Above the doors of a delivery robot a strip of skin closes the cabinet up to its lid. It also holds the lock that opens all doors in an emergency.

Datum: floor (z) and the robot's middle (x toward the doors, y along them).

- Body outline: 560 x 760, corners of radius 100.
- Below: doors up to z = 1,121.2. At both ends: fixed shells up to x = 179.
- Above: a band hides the edge. Its lower edge is at z = 1,201 along the side and falls from y = ±272 to 1,160 at the ends.
- Inside: a mounting rail, 3.6 behind the outer face, from z = 1,154 to 1,169.
- Lock: barrel of 19 with two upright flats 16 apart, at y = 0, z = 1,185, with a 26 mm square housing behind. It must not turn with the key.
- Cleaned with disinfectant every day.
- One per robot, 300 a year.

The strip follows the body round both corners, 760 mm long in one piece, so no seam shows over the doors. Vacuum-formed ABS, 3.5 mm thick and painted, suits this size and number.

It ends at x = 182.5 on both end faces, 3.5 mm from the shells. The corners have turned almost fully there and leave 1.4 degrees of draft. Both ends wrap alike, so tilting the part on its tool would help one and lock the other; I accept the small draft.

The lower edge at 1,123.5 mm clears the doors by 2.3 mm. The upper edge is level at 1,212 mm, then falls to 1,171 at the ends. It thus stays 9 to 14 mm above the band's lower edge, out of sight.

The lock's hole is 19.4 mm with flats 16.3 mm apart, which hold the barrel against the key's torque. At 1,185 mm its housing clears the mounting rail by 3 mm.

CAD program (CadQuery, mm):

```python
"""Door header."""

import cadquery as cq

WIDTH, LENGTH, CORNER = 560, 760, 100
HALF_W, HALF_L = WIDTH / 2, LENGTH / 2
TANGENT_Y = HALF_L - CORNER
SKIN = 3.5
DOOR_X = 182.5
HEADER_Z = 1123.5
SKIN_TOP_END = 1171
SKIN_TOP_SIDE = 1212
KEY_Z = 1185
KEY_HOLE = (19.4, 16.3)


def plan(inset=0):
    return (
        cq.Workplane("XY", origin=(0, 0, HEADER_Z))
        .rect(WIDTH - 2 * inset, LENGTH - 2 * inset)
        .extrude(SKIN_TOP_SIDE - HEADER_Z)
        .edges("|Z")
        .fillet(CORNER - inset)
    )


HEADER_NOTCH = [(y, SKIN_TOP_SIDE + over * (SKIN_TOP_SIDE - SKIN_TOP_END) / CORNER) for y, over in ((20 - TANGENT_Y, 20), (-HALF_L - 20, 20), (-HALF_L - 20, -CORNER - 20))]


def key_opening():
    """Its two flats keep the lock from turning."""
    key = cq.Workplane("YZ", origin=(HALF_W - 2 * SKIN, 0, KEY_Z))
    flats = key.rect(KEY_HOLE[1], 2 * KEY_HOLE[0]).extrude(4 * SKIN)
    return key.circle(KEY_HOLE[0] / 2).extrude(4 * SKIN).intersect(flats).edges("|X").fillet(3)


door_side = cq.Workplane("XY", origin=(DOOR_X, 0, HEADER_Z)).box(
    WIDTH, 2 * LENGTH, SKIN_TOP_SIDE - HEADER_Z, centered=(False, True, False)
)
header = plan().cut(plan(SKIN)).intersect(door_side)

# its top corners fall away under the band
notch = cq.Workplane("YZ").polyline(HEADER_NOTCH).close().extrude(WIDTH)
header = header.cut(notch).cut(notch.mirror("XZ"))

header = header.cut(key_opening())

result = header
```
